A panel lifter cart for building sites must carry its ratings where an inspector can read them. This part is the blank that is marked later, machine by machine.

- It lies on the flat, painted outer face of a 2 mm steel side cover.
- The cover has four pilot holes of 2.3 mm, at ±68 mm along and ±33 mm up from the plate's centre.
- Tapping screws 2.9 x 6.5 with heads of 5.5 mm go into them.
- The free field on the cover is 200 x 120 mm about the same centre.
- The text needs an unbroken area of at least 120 x 60 mm.
- Rain, cement dust and wiping with wet rags; people brush past it.
- 60 a year.

The plate carries no load, so weather and legibility decide. I cut it from 1 mm aluminium 5052-H32, which does not rust and so needs no paint under the marking. Left bare, it would not stand up to the site: wet cement dust is strongly alkaline and etches aluminium, so the face would dull and the ratings get hard to read. So once marked, and before it goes on the cover, each plate gets a clear two-pack polyurethane lacquer, about 0.04 mm thick, on both faces and all edges. The blank is scuffed with a fine pad before marking and degreased after it, so that the lacquer holds. With 1.08 mm of lacquered plate and 2 mm of cover, the 6.5 mm screw still stands 3.4 mm out behind.

The size is 150 x 80 mm. That puts each hole 7 mm from both edges, so about 4 mm of plate shows outside the screw head. Between the heads, 130 mm of width stays free for text.

The holes are 3.3 mm, 0.4 over the screw and still 0.3 over it once lacquered, so that all four find their pilots. The corners are rounded to 4 mm because people brush past. It is a flat laser-cut piece, with no bend and no tool of its own.

The model, in FreeCAD:

```python
"""Rating plate."""

import FreeCAD as App
import Part
from FreeCAD import Vector

RATING_PLATE = (150, 80)
RATING_T = 1  # bare; clear lacquer adds 0.04 a side once the plate is marked
RATING_SCREWS = [(x, z) for x in (-68, 68) for z in (-33, 33)]


def holes(shape, d, *points):
    """Through holes along Z."""
    return shape.cut([Part.makeCylinder(d / 2, 600, Vector(x, y, -300)) for x, y in points])


w, h = RATING_PLATE
p = Part.makeBox(w, h, RATING_T, Vector(-w / 2, -h / 2, 0))
p = p.makeFillet(4, [e for e in p.Edges if e.BoundBox.ZLength > RATING_T / 2])
p = holes(p, 3.3, *RATING_SCREWS)

result = p
Part.show(result)
```
